A petrol drone is filled from below through two hoses that have to pass its electrics bay. They need a closed shaft, which also leads leaked fuel from the tray above overboard.

The shaft starts at the upper deck's top face and reaches the lower deck's underside, 69 mm further down. Both decks have a notch 49.6 mm wide, open to the craft's side. The tray's spout, 45.7 x 17.7 mm outside, reaches 6 mm into the top. At the bottom sit two fuel couplings, 28 mm apart, each with a 9 mm long M8x1 thread pointing up and a nut 13 mm across flats and 4 high. Nobody can hold those nuts with a spanner. Plugging a hose in or out takes some 50 N. The belly's outer face is 21.2 mm below the lower deck, and fuel must drip clear of it. Yearly need: 60.

I make shaft, floor and drain in one piece, so the only glued joint is at the spout. Sintered PA12 allows the deep, narrow box without a mould; a petrol-proof paint seals its pores.

Inside it is 46 x 18 mm, which leaves 0.15 mm round the spout for epoxy. The lap has about 740 mm² of glue, so 50 N on a coupling loads it with less than 0.1 MPa. With 1.2 mm walls it is 48.4 mm wide and has 0.6 mm of play on each side in the notch.

The floor is 8 mm thick. Its upper half holds two hexagonal pockets that keep the nuts from turning, so the couplings are screwed in from below with one spanner. The nuts end flush with the floor, so no more than a few drops stay behind round them.

Between them a 5 mm drain leads down through a nipple 25.5 mm long. It ends 4.3 mm below the belly, so drops fall clear.

CAD program (CadQuery, mm):

```python
"""Drain well. Shuts the filling hoses and the barbs of their couplings off from the electrics, and drains below the belly. The underside of its floor, level with the lower deck's, lies on z = 0, and the nipple reaches below it; x and y are the craft's."""

import math

import cadquery as cq

ARM_Z = 322
SOCKET_H = 64
PLATE_T = 2.5
LOWER_TOP, UPPER_BOTTOM = ARM_Z - SOCKET_H / 2, ARM_Z + SOCKET_H / 2
LOWER_BOTTOM, UPPER_TOP = LOWER_TOP - PLATE_T, UPPER_BOTTOM + PLATE_T
PAN_WALL = 1.2
WELL = (46, 18)
WELL_AT = (13, -152)
WELL_FLOOR = 8
DRAIN_D = 5
DRAIN_Z = 262
COUPLINGS = [(WELL_AT[0] + x, WELL_AT[1]) for x in (-14, 14)]
COUPLING_NUT = (13, 4)


def well_block(z, grown=0.0):
    return (
        cq.Workplane("XY", origin=(*WELL_AT, z))
        .rect(WELL[0] + 2 * grown, WELL[1] + 2 * grown)
        .extrude(UPPER_TOP - LOWER_BOTTOM)
        .edges("|Z")
        .fillet(2 + grown)
    )


drain = cq.Workplane("XY", origin=(*WELL_AT, 0))
nipple = drain.circle(DRAIN_D / 2 + PAN_WALL).extrude(DRAIN_Z - LOWER_BOTTOM)
bore = drain.circle(DRAIN_D / 2).extrude(LOWER_BOTTOM - DRAIN_Z, both=True)

# pockets that keep the couplings' nuts from turning
pockets = (
    cq.Workplane("XY", origin=(0, 0, WELL_FLOOR))
    .pushPoints(COUPLINGS)
    .polygon(6, (COUPLING_NUT[0] + 2 * 0.2) / math.cos(math.pi / 6))
    .extrude(-COUPLING_NUT[1])
)
coupling_holes = cq.Workplane("XY").pushPoints(COUPLINGS).circle(4.2).extrude(WELL_FLOOR)

well = (
    well_block(0, PAN_WALL)
    .cut(well_block(WELL_FLOOR))
    .union(nipple)
    .cut(bore)
    .cut(pockets)
    .cut(coupling_holes)
)

result = well
```
